- Top half of a toy quadcopter's X-shaped body, closing it over four drives; 100,000 a year.
- Datum: craft centre, z = 0 at the lower shell's rim. Outline there: waist 63 mm, diagonal arms 16 mm at the neck, pods of radius 16.5 at (±70.5, ±70.5).
- Screws 1.4 × 5 from below, heads at z = -1: at (±35, ±25); on each arm 74.8 out, ±5 across.
- Each pod, from its axis: bush tower Ø6.6 to z 13.6; propeller neck Ø4.4; motor Ø7, 14 inboard, top z 15.4, where its leads leave beside a 2 mm rubber pad; drive ring radius 15.1, held down at z 0, at ±22° and ±100°.
- Guard root: floor z 4.4, beyond radius 8.2, within ±54°; pegs Ø1.8 at radius 11.8, ±34°; screw at 12.3, into a Ø3.1 post ending at z 1.5.
- Blades sweep above z 28.
- Motors need air; falls from 1.5 m.

The shell must locate four drives, let their motors breathe and survive falls. I mould it in ABS with 0.9 mm walls. The domed skin makes each arm half of a closed tube.

Over each motor stands a cage that reaches z 21. A central peg ends at z 17.0 and squeezes the 2 mm pad by 0.4 mm, which holds the motor down and leaves its rim free for leads. Four cooling slots run out through the cage's top edge, so the mould's halves shut off against each other without slides.

A collar, its top at z 15, covers the bush tower. A ring inside it steadies the tower's top, and the collar's 5.1 mm hole clears the propeller's neck by 0.35 mm all round. Ribs at the four given angles press the drive ring down.

The twelve screw bosses have 1.1 mm pilots, and each screw reaches 4 mm into its boss, point included. The guard's notch is cut into the pod's shoulder, with holes for its pegs and screw.

The model, in build123d:

```python
"""Upper shell."""

import math
from bisect import bisect
from functools import cache
from itertools import accumulate
from build123d import *

ROTOR_SQUARE = 141
ARM = ROTOR_SQUARE / math.sqrt(2)
ARM_ANGLES = (45, 135, 225, 315)
WALL = 0.9
DRAFT, SLIGHT = 1, 0.6
RIB = 0.9
PLAY, SLIP, LEAD_IN = 0.1, 0.2, 0.3
WAIST = 31.5
POD_R = 16.5
RIM = [(28, 17.9), (40, 13.2), (55, 10.1), (67, 8.4), (74, 8), (82, 10.1), (91, 14), (95.5, 15.9)]
CROWN = [(0, 21.7, 2, 2), (14, 20.9, 2, 2), (28, 18.8, 2, 2), (42, 16.2, 1.9, 1.9), (57, 13.5, 1.8, 1.8), (68, 11.4, 1.8, 1.8),
         (78, 10.2, 1.8, 1.8), (90, 10.5, 2.3, 2.3), (99, 10.8, 2.8, 2.8)]
FAN_END = 60
LEAN = 0.04
SCREW_L = 5
PILOT = 1.1
CLEAR = 1.6
BOSS_D = 3.1
TIP_ROOM = 0.7
ROOT_SCREW, NECK_SCREW = (35, 25), (74.8, 5)  # (x, y) and (u, v)
WELL_FLOOR = -1
TONGUE_H = 1.5
MOTOR_L = 20
MOTOR_Z = -4.6
MOTOR_PAD = (3, 3, 2)
PAD_SQUEEZE = 0.4
PAD_PEG = 1.5
MODULE = 0.4
PINION_TEETH = 9
GEAR_TEETH = 61
CENTRES = MODULE * (PINION_TEETH + GEAR_TEETH) / 2
CAGE = [(7.2, 6), (6.3, 10), (5.9, 13), (5.25, 21)]
CAGE_EDGE, CAGE_SLOT_W, CAGE_SLOT_R, CAGE_SLOT_Z = 1, 2.7, 3.8, (11.6, 15.4)
COLLAR = [(8, 9.2), (11, 6.8), (12.6, 6), (15, 5.1)]
COLLAR_TOP, COLLAR_EDGE, COLLAR_L, COLLAR_TAPER, COLLAR_HOLE = COLLAR[-1][0], 1.2, 11, 1.4, 5.1
COLLAR_VENT, COLLAR_VENT_U = (3.2, 6.2, 0.8), -6.5
TOWER_SEAT_D, TOWER_SEAT_L = 6.8, 2.2
FRAME_R = 15.1
FRAME_SPOKES = (22, -22, 100, -100)
SEAT_R = 8.2
SEAT_Z = 4.4
SEAT_ANGLE = 54
GUARD_SCREW_U, GUARD_SCREW_Z = 12.3, 7.2
PEG_R = 11.8
PEG_ANGLE = 34
PEG_D = 1.8
ARMS = [Location((0, 0, 0), (0, 0, angle)) for angle in ARM_ANGLES]
PODS = [arm * Location((ARM, 0, 0)) for arm in ARMS]
BASE = (Align.CENTER, Align.CENTER, Align.MIN)
NECK_SPOTS = [(NECK_SCREW[0], side * NECK_SCREW[1]) for side in (1, -1)]


def polar(radius, angle):
    return radius * math.cos(math.radians(angle)), radius * math.sin(math.radians(angle))


def corners(x, y):
    return [(x, y), (-x, y), (-x, -y), (x, -y)]


ROOT_SPOTS = corners(*ROOT_SCREW)
PEG_SPOTS = [polar(PEG_R, PEG_ANGLE), polar(PEG_R, -PEG_ANGLE)]


def eased(rows, x):
    """The row at x, on curves that pass through all rows and never overshoot them."""
    x = min(max(x, rows[0][0]), rows[-1][0])
    k = min(bisect([row[0] for row in rows], x), len(rows) - 1) - 1
    step = rows[k + 1][0] - rows[k][0]
    t = (x - rows[k][0]) / step

    def slope(i, c):
        before, after = ((rows[j + 1][c] - rows[j][c]) / (rows[j + 1][0] - rows[j][0]) for j in (max(i - 1, 0), min(i, len(rows) - 2)))
        return 2 * before * after / (before + after) if before * after > 0 else 0

    return [(1 + 2 * t) * (1 - t) ** 2 * rows[k][c] + t * t * (3 - 2 * t) * rows[k + 1][c]
            + step * t * (1 - t) * ((1 - t) * slope(k, c) - t * slope(k + 1, c)) for c in range(1, len(rows[0]))]


def post(d, root, end, mode=Mode.ADD, draft=DRAFT):
    """A round boss, pin or hole, d across at the height root, that narrows by the draft toward the height end."""
    tip = d / 2 - abs(end - root) * math.tan(math.radians(draft))
    with Locations((0, 0, min(root, end))):
        if draft:
            Cone(*((d / 2, tip) if end > root else (tip, d / 2)), abs(end - root), align=BASE, mode=mode)
        else:
            Cylinder(d / 2, abs(end - root), align=BASE, mode=mode)


def pilot(mouth, end, mode=Mode.ADD):
    """The hole in which a screw forms its thread."""
    post(PILOT, mouth, end, mode, SLIGHT)


def prism(outline, root, end, mode=Mode.ADD, draft=DRAFT):
    """An outline at the height root, drawn to the height end; it narrows by the draft on the way."""
    way, shrink = Vector(0, 0, end - root), abs(end - root) * math.tan(math.radians(draft))
    solids = []
    for face in outline.faces():
        face = face.translate((0, 0, root))
        rim = face.outer_wire()
        solids.append(Solid.make_loft([rim, rim.offset_2d(-shrink, Kind.INTERSECTION).translate(way)], True) if draft else Solid.extrude(face, way))
    add(solids, mode=mode)


def oblong(length, width, corner=0, at=(0, 0), turn=0):
    with BuildSketch(mode=Mode.PRIVATE) as plan:
        with Locations(Location(at, turn)):
            RectangleRounded(length, width, corner) if corner else Rectangle(length, width)
    return plan.sketch


def slot(start, end, radius):
    a, b = Vector(start), Vector(end)
    with BuildSketch(mode=Mode.PRIVATE) as plan:
        with Locations((a + b) / 2):
            SlotCenterToCenter((b - a).length, 2 * radius, rotation=math.degrees(math.atan2(b.Y - a.Y, b.X - a.X)))
    return plan.sketch


def teardrop(radius, tail_u, tail_r):
    """Two circles, on the rotor's axis and inboard of it, and their tangents."""
    angle = math.degrees(math.acos((radius - tail_r) / tail_u))
    (a, b), (c, d) = polar(radius, angle), polar(tail_r, angle)
    with BuildSketch(mode=Mode.PRIVATE) as plan:
        with BuildLine():
            ThreePointArc((a, -b), (radius, 0), (a, b))
            Line((a, b), (tail_u + c, d))
            ThreePointArc((tail_u + c, d), (tail_u - tail_r, 0), (tail_u + c, -d))
            Line((tail_u + c, -d), (a, -b))
        make_face()
    return plan.sketch


@cache
def rim_line():
    corner = WAIST / math.sqrt(2)
    return Edge.make_spline([Vector(p) for p in ((corner, corner), *RIM, (ARM, POD_R))], [Vector(1, -1).normalized(), Vector(1, 0)], scale=False)


def half_section(rows, share, wall, side):
    """From the arm's spine to its rim. Toward the middle the sections fan out, until the first lies across the waist."""
    edge, way, corner = rim_line() @ share, rim_line() % share, WAIST / math.sqrt(2)
    spine = max(edge.X - corner * max(0, (FAN_END - edge.X) / (FAN_END - corner)) ** 2, 0)
    rim = edge + Vector(way.Y, -way.X) * wall
    skew = rim.X - spine
    full = eased(rows, edge.length)[1 if side > 0 else 2]

    def point(s):
        turn = math.pi / 2 * s * s * (3 - 2 * s)
        rise = math.cos(turn) ** (2 / full) if s < 1 else 0
        out = math.sin(turn) ** (2 / full) * (1 - LEAN * rise) * rim.X
        part = 2 * out / (spine + math.sqrt(spine**2 + 4 * skew * out)) if s else 0
        u, v = spine + part * skew, part * rim.Y
        high = eased(rows, math.hypot(u, v))[0]
        return Vector(u, side * v, (high - math.copysign(1, high) * wall) * rise)

    fine = [point(k / 80) for k in range(81)]
    run = [0, *accumulate((b - a).length for a, b in zip(fine, fine[1:]))]
    spots = [(bisect(run, s := run[-1] * k / 12) - 1, s) for k in range(1, 12)]
    points = [fine[0], *(point((i + (s - run[i]) / (run[i + 1] - run[i])) / 80) for i, s in spots), fine[-1]]
    ways = [(b - a).normalized() * (run[-1] / 12) for a, b in (fine[:2], fine[-2:])]
    return Edge.make_spline(points, ways, parameters=list(range(13)), scale=False)


def skin(rows, wall=0):
    """Half of the body as a solid: one arm lofted, its pod's nose revolved, both mirrored to the other three. With wall, the room inside."""
    sections = [[half_section(rows, k / 26, wall, side) for side in (1, -1)] for k in range(27)]
    arm = Shell.make_loft([Wire(pair) for pair in sections])
    nose = Face.revolve(sections[-1][1], 180, Axis((ARM, 0, 0), (0, 0, 1)))
    faces = [face.rotate(Axis.Z, ARM_ANGLES[0]) for face in (*arm.faces(), nose)]
    for plane in (Plane.XZ, Plane.YZ):
        faces += [face.mirror(plane) for face in faces]
    dome = Shell(faces)
    rim = Wire([edge for edge in dome.edges() if abs((edge @ 0.5).Z) < 1e-4])
    return Solid(Shell([*dome.faces(), Face(rim)]))


def cage(wall=0):
    (foot, z0), knee, flank, (top, z1) = [(r - wall, z) for r, z in CAGE]
    with BuildPart(mode=Mode.PRIVATE) as part:
        with BuildSketch(Plane.XZ) as profile:
            with BuildLine():
                ThreePointArc((foot, z0), knee, flank)
                Polyline(flank, (top, z1 - wall), (0, z1 - wall), (0, z0), (foot, z0))
            make_face()
            if not wall:
                fillet(profile.vertices().group_by(Axis.Y)[-1].sort_by(Axis.X)[-1], CAGE_EDGE)
        revolve(axis=Axis.Z)
    return part.part.translate((-CENTRES, 0, 0))


def collar(wall=0):
    """The fairing over the rotor's tower. It rises out of the pod in a blend, and narrows into the cage."""
    foot, top = COLLAR[0][0], COLLAR_TOP - wall
    with BuildPart(mode=Mode.PRIVATE) as part:
        for z in (foot + (top - foot) * k / 4 for k in range(5)):
            radius = eased(COLLAR, z)[0] - 1.2 * wall
            with BuildSketch(Plane.XY.offset(z)):
                add(teardrop(radius, -COLLAR_L, radius - COLLAR_TAPER))
        loft()
        if not wall:
            fillet(part.edges().group_by(Axis.Z)[-1], COLLAR_EDGE)
    return part.part


def cage_slot(bottom):
    """A cooling slot on +x, open at the top and round at the bottom."""
    r, top = CAGE_SLOT_W / 2, CAGE[-1][1] + 0.5
    with BuildPart(mode=Mode.PRIVATE) as part:
        with BuildSketch(Plane.YZ.offset(CAGE_SLOT_R)):
            with BuildLine():
                end = ThreePointArc((PLAY - r, bottom + r - SLIP), (0, bottom), (r - PLAY, bottom + r - SLIP))
                Polyline(end @ 1, (r + PLAY, top), (-r - PLAY, top), end @ 0)
            make_face()
        extrude(amount=CAGE[0][0] - CAGE_SLOT_R)
    return part.part


def guard_seat(grow=0, lift=0, lean=2):
    """The notch in the pod's shoulder that the guard's root fills."""
    apex, reach, top = -grow / math.sin(math.radians(SEAT_ANGLE)), 2 * POD_R, COLLAR[2][0]
    du, dv = polar(reach, SEAT_ANGLE)
    with BuildSketch(mode=Mode.PRIVATE) as wedge:
        Polygon((apex, 0), (apex + du, -dv), (reach, -dv), (reach, dv), (apex + du, dv), align=None)
    with BuildPart(mode=Mode.PRIVATE) as part:
        low = SEAT_Z + lift
        add(Solid.make_loft([wedge.face().outer_wire().translate((-(z - SEAT_Z) * math.tan(math.radians(lean)), 0, z)) for z in (low, top)], True))
        with Locations(Rot(0, 0, 180)):
            post(2 * (SEAT_R - grow), low, top, Mode.SUBTRACT, lean)
        post(2 * POD_R + 4, low, top, Mode.INTERSECT, 0)
    return part.part


def tower_seat():
    """The ring under the collar that steadies the top of the rotor's tower"""
    roof = COLLAR_TOP - WALL
    with BuildPart(mode=Mode.PRIVATE) as ring:
        post(TOWER_SEAT_D + 2 * WALL + 2 * LEAD_IN, roof - TOWER_SEAT_L, COLLAR_TOP, draft=-5 * DRAFT)
        post(TOWER_SEAT_D, roof - TOWER_SEAT_L, COLLAR_TOP, Mode.SUBTRACT)
        post(TOWER_SEAT_D + 4 * LEAD_IN, roof - TOWER_SEAT_L, roof - TOWER_SEAT_L + 1.2, Mode.SUBTRACT, 30)
    return ring.part


@cache
def upper_outside():
    with BuildPart(mode=Mode.PRIVATE) as part:
        add(skin(CROWN))
        with Locations(*PODS):
            add(collar())
            add(cage())
    return part.part


@cache
def upper_room():
    top = CROWN[0][1]
    with BuildPart(mode=Mode.PRIVATE) as pod:
        add(guard_seat(WALL, -WALL))
        with Locations((GUARD_SCREW_U, 0)):
            post(BOSS_D + 0.5, SEAT_Z - WALL / 2, TONGUE_H)
        for angle in FRAME_SPOKES:  # ribs that hold the drive frame down
            prism(oblong(4, RIB, at=polar(FRAME_R + 0.8, angle), turn=angle), 0, GUARD_SCREW_Z, draft=-SLIGHT)
        with Locations((-CENTRES, 0)):  # a peg presses the motor onto its shoulder, between the leads however the can is turned
            post(PAD_PEG, MOTOR_Z + MOTOR_L + MOTOR_PAD[2] - PAD_SQUEEZE, top, draft=-DRAFT)
        add(tower_seat())
    with BuildPart(mode=Mode.PRIVATE) as bosses:
        for u, v in NECK_SPOTS:
            prism(slot((u, v), (u, 1.8 * v), BOSS_D / 2), 0, top, draft=-SLIGHT)
        with Locations(*NECK_SPOTS):
            pilot(0, WELL_FLOOR + SCREW_L + TIP_ROOM, Mode.SUBTRACT)
    with BuildPart(mode=Mode.PRIVATE) as part:
        add(skin(CROWN, WALL))
        with Locations(*PODS):
            add(collar(WALL))
            add(cage(WALL))
            add(pod.part, mode=Mode.SUBTRACT)
        with Locations(*ARMS):
            add(bosses.part, mode=Mode.SUBTRACT)
        with Locations(*ROOT_SPOTS):
            post(BOSS_D, 0, top, Mode.SUBTRACT, -SLIGHT)
            pilot(0, WELL_FLOOR + SCREW_L + TIP_ROOM)
    return part.part


@cache
def upper_openings():
    with BuildPart(mode=Mode.PRIVATE) as pod:
        add(guard_seat())
        with Locations((GUARD_SCREW_U, 0)):
            post(CLEAR, SEAT_Z, TONGUE_H - 0.3, draft=0)
        with Locations(*PEG_SPOTS):
            post(PEG_D + SLIP, SEAT_Z, SEAT_Z - WALL - 0.3, draft=0)
            post(PEG_D + SLIP + 2 * LEAD_IN, SEAT_Z, SEAT_Z - LEAD_IN, draft=45)
        post(COLLAR_HOLE, COLLAR_TOP - WALL - 0.3, COLLAR_TOP + 1, draft=0)
        prism(oblong(*COLLAR_VENT, (COLLAR_VENT_U, 0)), COLLAR_TOP - WALL - 0.3, COLLAR_TOP + 1, draft=0)
        for angle in (45, 135, 225, 315):
            with Locations(Location((-CENTRES, 0), angle)):
                add(cage_slot(CAGE_SLOT_Z[polar(1, angle)[0] > 0]))
    return [solid.moved(place) for place in PODS for solid in pod.solids()]


with BuildPart() as shell:
    add(upper_outside())
    add(upper_room(), mode=Mode.SUBTRACT)
    add(upper_openings(), mode=Mode.SUBTRACT)

result = shell.part
```
